Fitters pull, push and twist a battery module's three terminals. This piece takes those loads to two sleeves. Datum: middle of its front face, level with the terminals; x outwards.

- The sleeves wear plastic eyes, 20.6 mm across and slightly tapered, at x = -6, y = ±95. One ends just below z = 0 and the next starts there. Between the layers z = ±1 is free; round the lower eyes there is room down to z = -3.7.
- Insulating collars at y = -42, 0 and 42 clamp 2 mm busbars, 22 mm wide, against the front face. Below or above it the busbars bend back, 2 mm in inner radius, into legs that leave z = ±6 free. Each collar has two ears, 2 mm thick, with 3.3 mm holes 32.5 mm apart.
- A copper link 18 mm wide passes down at x = -20.5 to -2.5, y = -11 to 11, and is welded from above.
- A cover, 156 mm long at its mouth, slides on to x = -13. Its end walls have 2.5 mm slits at z = 0 and outward barbs 0.9 mm high.

Loads: 150 N along x at a terminal; 5.5 N m, which reaches you as 35 N at each end of the cover. Flame retardant; 1,200,000 a year.

Only 2 mm is free between the cell layers, so the body is a flat beam of 35 x 214 x 2 mm, moulded in PBT-GF30 V0. Stiffness comes from a wall along its front edge, 10 mm high and 134 mm long. This also backs the busbars when a terminal is pushed.

At each end a deeper eye slips over the sleeve's plastic with a 20.9 mm bore. Eight crush ribs, 2.5 mm long, take out the play.

Six studs of 3 mm pass through the collars' ears and are staked into 5 mm heads. A 150 N pull on one terminal loads two of them: 75 N on 7.1 mm² is 11 MPa.

The window measures 19 x 26 mm, enough for the link and the welding tool. The beam's ends run through the cover's slits and take its twist there. Small catches at y = 78.2 to 81.7 hold the barbs. The mould parts through the studs, so no slide is needed.

CAD program (FreeCAD, mm):

```python
"""Busbar support. A beam between the pairs, from one front sleeve to the other. The collars are staked to its face, at x = 0."""

import math

import FreeCAD as App
import Part
from FreeCAD import Vector

FRONT_X = 136
FRONT_Y = 95
CELL_T = 6.9
GLUE_T = 0.1
PITCH = CELL_T + GLUE_T
TAB_Y = 42
BAR_T = 2
BAR_W = 22
LEG_W = 18
BAR_REACH = 22.5
SEAT_X = 144
POWER_SQ = 14
SENSE_SQ = 10
PLAY = 0.1
DRAFT = 1
WEB = 2.3
RIB = 2
LEAD = 0.5
CRUSH_R, CRUSH_L, CRUSH = 0.8, 2.5, 0.05  # crush ribs, short enough to give before their wall, and how far they stand into what they grip
EYE_D = 20.6
CATCH_PLAY = 0.5
LINK_PLAY = 0.5
SUPPORT, SUPPORT_H, WALL_L, CATCH_L = (35, 214, 6), 10, 134, 3.5
STUD_D, STUD_HEAD_D, STUD_HEAD_H, STUD_PITCH = 3, 5, 1.6, 32.5
FLANGE_T = 1.5
COVER_L = 156
COVER_D = 19
COVER_FACE = 2
COLLAR_SEAT = FLANGE_T + CATCH_PLAY + COVER_FACE
MOUTH_X = SEAT_X + COLLAR_SEAT - COVER_D  # latched; it can go on further by CATCH_PLAY
PORTS = [(-TAB_Y, POWER_SQ), (0, SENSE_SQ), (TAB_Y, POWER_SQ)]  # minus, middle, plus


def crush_rib():
    """A round rib along z, its crown just past x = 0 and its top tapered as a lead-in."""
    rib = Part.makeCylinder(CRUSH_R, CRUSH_L, Vector(CRUSH_R - CRUSH, 0, 0))
    return rib.makeChamfer(LEAD, [e for e in rib.Edges if e.CenterOfMass.z > CRUSH_L - 0.01])


def stake(diameter, grip, head_d, head_h, staked):
    """A pin as it is staked, or as it is moulded."""
    if not staked:
        return Part.makeCylinder(diameter / 2, grip + head_h * (head_d / diameter) ** 2)
    pin = Part.makeCylinder(diameter / 2, grip)
    head = Part.makeCylinder(head_d / 2, head_h, Vector(0, 0, grip))
    return pin.fuse(head).removeSplitter()


def rounded_plate(x, length, width, radius):
    """A plate of BAR_T about z = 0, centred on (x, 0), with round corners."""
    plate = Part.makeBox(length, width, BAR_T, Vector(x - length / 2, -width / 2, -BAR_T / 2))
    corners = [e for e in plate.Edges if e.BoundBox.ZLength > BAR_T / 2]
    return plate.makeFillet(radius, corners)


def drafted_wall(x, y, length, width, side):
    """A wall centred on (x, y), drafted from the plate up (side 1) or down (side -1)."""
    height = (SUPPORT_H - BAR_T) / 2
    inset = height * math.tan(math.radians(DRAFT))
    wall = Part.makeWedge(
        -length / 2, 0, -width / 2, -width / 2 + inset, -length / 2 + inset,
        length / 2, height, width / 2, width / 2 - inset, length / 2 - inset,
    )
    wall.rotate(Vector(0, 0, 0), Vector(1, 0, 0), side * 90)
    wall.translate(Vector(x, y, side * BAR_T / 2))
    return wall


staked = True

face, eye_h = SEAT_X - BAR_T, PITCH - WEB - BAR_T / 2
eyes = [Vector(FRONT_X - face, side * FRONT_Y, 0) for side in (-1, 1)]
rib, stud = crush_rib(), stake(STUD_D, RIB / 2 + BAR_T, STUD_HEAD_D, STUD_HEAD_H, staked)
slope = math.tan(math.radians(DRAFT))
up, down = Vector(0, 0, 1), Vector(0, 0, -1)

support = rounded_plate(-SUPPORT[0] / 2, *SUPPORT)
boss_r, boss_h = EYE_D / 2 + RIB, eye_h - BAR_T / 2
bosses = []
for eye in eyes:
    bosses.append(Part.makeCylinder(boss_r, BAR_T, eye + Vector(0, 0, -BAR_T / 2)))
    bosses.append(Part.makeCone(boss_r, boss_r - boss_h * slope, boss_h, eye + Vector(0, 0, -BAR_T / 2), down))
support = support.multiFuse(bosses).removeSplitter()

# a window for the link and its welder
support = support.cut(rounded_plate(BAR_T - BAR_REACH + LEG_W / 2, LEG_W + 2 * LINK_PLAY, BAR_W + 2 * RIB, RIB / 2))

eye_r = EYE_D / 2 + 1.5 * PLAY
for eye in eyes:
    for direction in (up, down):
        support = support.cut(Part.makeCone(eye_r, eye_r + eye_h * slope, eye_h, eye, direction))

# on the drafted part of a spacer's eye
ribs = []
flip = App.Placement(Vector((EYE_D - CRUSH) / 2, 0, 0), App.Rotation(Vector(1, 0, 0), 180))
for eye in eyes:
    for i in range(8):
        turn = App.Placement(eye, App.Rotation(up, i * 45))
        ribs.append(rib.transformed((turn * flip).toMatrix()))
support = support.multiFuse(ribs).removeSplitter()

walls = []
for side in (-1, 1):
    walls.append(drafted_wall(-RIB / 2, 0, RIB, WALL_L, side))  # the wall behind the busbars
    for end in (-1, 1):  # catches for the cover
        catch_y = end * (COVER_L + 4 * PLAY + CATCH_L) / 2
        walls.append(drafted_wall(MOUTH_X - face + RIB / 2, catch_y, RIB, CATCH_L, side))
support = support.multiFuse(walls).removeSplitter()

lead_edges = [
    e for e in support.Edges
    if abs(e.CenterOfMass.z) > SUPPORT_H / 2 - 0.01
    and e.CenterOfMass.x > -RIB / 2
    and e.BoundBox.YLength > WALL_L / 2
]
support = support.makeChamfer(LEAD, lead_edges)

studs = []
for y, _ in PORTS:
    for side in (-1, 1):
        place = App.Placement(Vector(-RIB / 2, y + side * STUD_PITCH / 2, 0), App.Rotation(Vector(0, 1, 0), 90))
        studs.append(stud.transformed(place.toMatrix()))
support = support.multiFuse(studs).removeSplitter()

result = support
Part.show(result)
```
